Two swivel casters steady the back of a 54 kg wheeled robot. They stand far apart, while the frame above them is narrow. One part must join them.

Datum: the frame's underside, on the centreline, at the line through both casters.

- Frame: two tubes 25 mm wide, 65 mm each side of the centre. M6 bolts come down through each, 30 mm before and behind the line.
- Casters: 234 mm each side. Their 60 x 60 mm top plates lie 40 mm below the datum and have holes for M6 on a 48 x 48 mm square. The wheel trails by 25 mm in any direction.
- Load: 265 N up at each caster when the robot is pushed backward.
- Outer skin: a 240 mm radius about a point 105 mm out and 126 mm forward of the line, on each side.
- Wet floors at times.
- Five a year.

The frame is 40 mm higher than the casters and much narrower, so the part is a wide bracket with a step at each side. One strip of S235 plate, 8 mm thick, 536 mm wide and 84 mm deep, does it with four bends. The steps slope at 45°.

With the wheel trailing outward, 265 N acts 194 mm from the frame bolts: 51 Nm. Across the plate, less its two 6 mm holes, that is about 67 MPa. Half the thickness would give four times as much and yield. The 8 mm also gives M6 a full thread, so all twelve holes are tapped and no nuts are needed where a spanner can't reach.

The ends reach 10 mm past the outer caster holes, and their corners are rounded to 10 mm, which keeps them about 10 mm inside the skin. The plate is laser-cut, bent, tapped and zinc-plated.

The model, in FreeCAD:

```python
"""Caster seat. z = 0 is the top of the casters' plates, so the brief's datum, the frame's underside, is at z = 40."""

import math

import FreeCAD as App
import Part
from FreeCAD import Vector

FRAME_Z = 140  # underside
SPINE_X = 65
TAIL_BOLTS = 60
CASTER_X = 234
CASTER_H = 100
CASTER_HOLES = (48, 48)
SEAT, SEAT_T, SEAT_STEP_X = (536, 84, 10), 8, 100  # it steps down at 45 degrees, from the frame to the casters


def grid(across, along, z=0):
    """The four corners of a rectangle; its two ends if one side is 0."""
    return [Vector(x, y, z) for x in sorted({-across / 2, across / 2}) for y in sorted({-along / 2, along / 2})]


def holes(d, depth, places):
    """Holes down from each place."""
    return [Part.makeCylinder(d / 2, depth, p - Vector(0, 0, depth)) for p in places]


def bends(shape, levels):
    """The edges across the sheet at these heights, without those at its ends."""
    return [
        e
        for e in shape.Edges
        if abs(e.BoundBox.YLength - SEAT[1]) < 0.01
        and abs(e.CenterOfMass.x) < SEAT[0] / 2 - 1
        and any(abs(e.CenterOfMass.z - z) < 0.01 for z in levels)
    ]


SEAT_STEP = FRAME_Z - SEAT_T - CASTER_H
SEAT_CASTER_THREADS = [caster + p for caster in grid(2 * CASTER_X, 0, SEAT_T) for p in grid(*CASTER_HOLES)]
SEAT_FRAME_THREADS = grid(2 * SPINE_X, TAIL_BOLTS, SEAT_STEP + SEAT_T)

miter = SEAT_T / 2 * math.tan(math.radians(22.5))  # from the middle line's corners to the faces' corners, along x
half = [
    (SEAT_STEP_X + miter, SEAT_STEP + SEAT_T),
    (SEAT_STEP_X + SEAT_STEP + miter, SEAT_T),
    (SEAT[0] / 2, SEAT_T),
    (SEAT[0] / 2, 0),
    (SEAT_STEP_X + SEAT_STEP - miter, 0),
    (SEAT_STEP_X - miter, SEAT_STEP),
]
points = [Vector(x, -SEAT[1] / 2, z) for x, z in half + [(-x, z) for x, z in half[::-1]]]
part = Part.Face(Part.makePolygon(points + points[:1])).extrude(Vector(0, SEAT[1], 0))

# bent at an inside radius of one thickness
part = part.makeFillet(2 * SEAT_T, bends(part, (0, SEAT_STEP + SEAT_T)))
part = part.makeFillet(SEAT_T, bends(part, (SEAT_T, SEAT_STEP)))

corners = [
    e
    for e in part.Edges
    if abs(e.BoundBox.ZLength - SEAT_T) < 0.01 and abs(abs(e.CenterOfMass.x) - SEAT[0] / 2) < 0.01
]
part = part.makeFillet(SEAT[2], corners)
part = part.cut(holes(6, SEAT_T, SEAT_CASTER_THREADS + SEAT_FRAME_THREADS))

result = part
Part.show(result)
```
